On a carburettor's mixture spindle, a stop hub and a control lever are clamped by one M8 nut, tightened to 8 N m. The hub is 8 mm thick and starts at the spindle's shoulder, our datum. The lever's near face must stand 10 mm from that shoulder. Please design what goes between them.

The spindle there is 9.9 mm across with one flat; hub and lever have 10.1 mm holes. The lever is a fork, open over about a fifth of its seat. It also has a tab bent back over the hub, and that bend begins 7.3 mm from the axis. The piece must come off by hand once the nut and lever are off. Outdoors under a cowl, some petrol. Yearly need: 200.

The gap is 10 − 8 = 2 mm, and the nut's whole clamping force passes through it. At 8 N m an M8 thread pulls with about 8 / (0.2 x 0.008) = 5,000 N.

A plain ring does the job. Its bore is 10.1 mm, an easy slide on the 9.9 mm seat. The outside is 13 mm, a radius of 6.5 mm, which stays 0.8 mm inside the start of the lever's bend. That leaves 53 mm² of ring and 95 MPa. Where the fork's open mouth leaves a fifth of it bare, the pressure is about 120 MPa, which 304 stainless bears without plating to wear through.

The ring is turned, drilled and parted from bar. It has no flat, so it can go on at any angle and either way round.

The model, in build123d:

```python
"""Lever spacer. Its face on the hub is z = 0, 8 mm from the spindle's shoulder, and z runs toward the lever."""

from build123d import *

SPINDLE_SEAT_D = 9.9
SPINDLE_SEAT_L = 10
SEAT_PLAY = 0.2
HUB_L = 8
SPACER_D, SPACER_BORE, SPACER_L = 13, SPINDLE_SEAT_D + SEAT_PLAY, SPINDLE_SEAT_L - HUB_L  # bears the lever against the nut
Z = Vector(0, 0, 1)
UP = (Align.CENTER, Align.CENTER, Align.MIN)


def drill(at, way, *steps, lead_in=0):
    """Cuts a stepped hole into the piece being built; steps are (diameter, depth)."""
    corners, top = [(0, 0), (steps[0][0] / 2 + lead_in, 0)] if lead_in else [(0, 0)], lead_in
    for d, depth in steps:
        corners, top = [*corners, (d / 2, top), (d / 2, depth)], depth
    revolve(Plane(at, z_dir=way) * half_section([*corners, (0, top)]), Axis(at, way), mode=Mode.SUBTRACT)


def half_section(points):
    """A turned piece's half section, from (radius, z) corners."""
    with BuildSketch(Plane.XZ, mode=Mode.PRIVATE) as section:
        with BuildLine():
            Polyline(points, close=True)
        make_face()
    return section.sketch


with BuildPart() as spacer:
    Cylinder(SPACER_D / 2, SPACER_L, align=UP)
    drill((0, 0, 0), Z, (SPACER_BORE, SPACER_L))

result = spacer.part
```
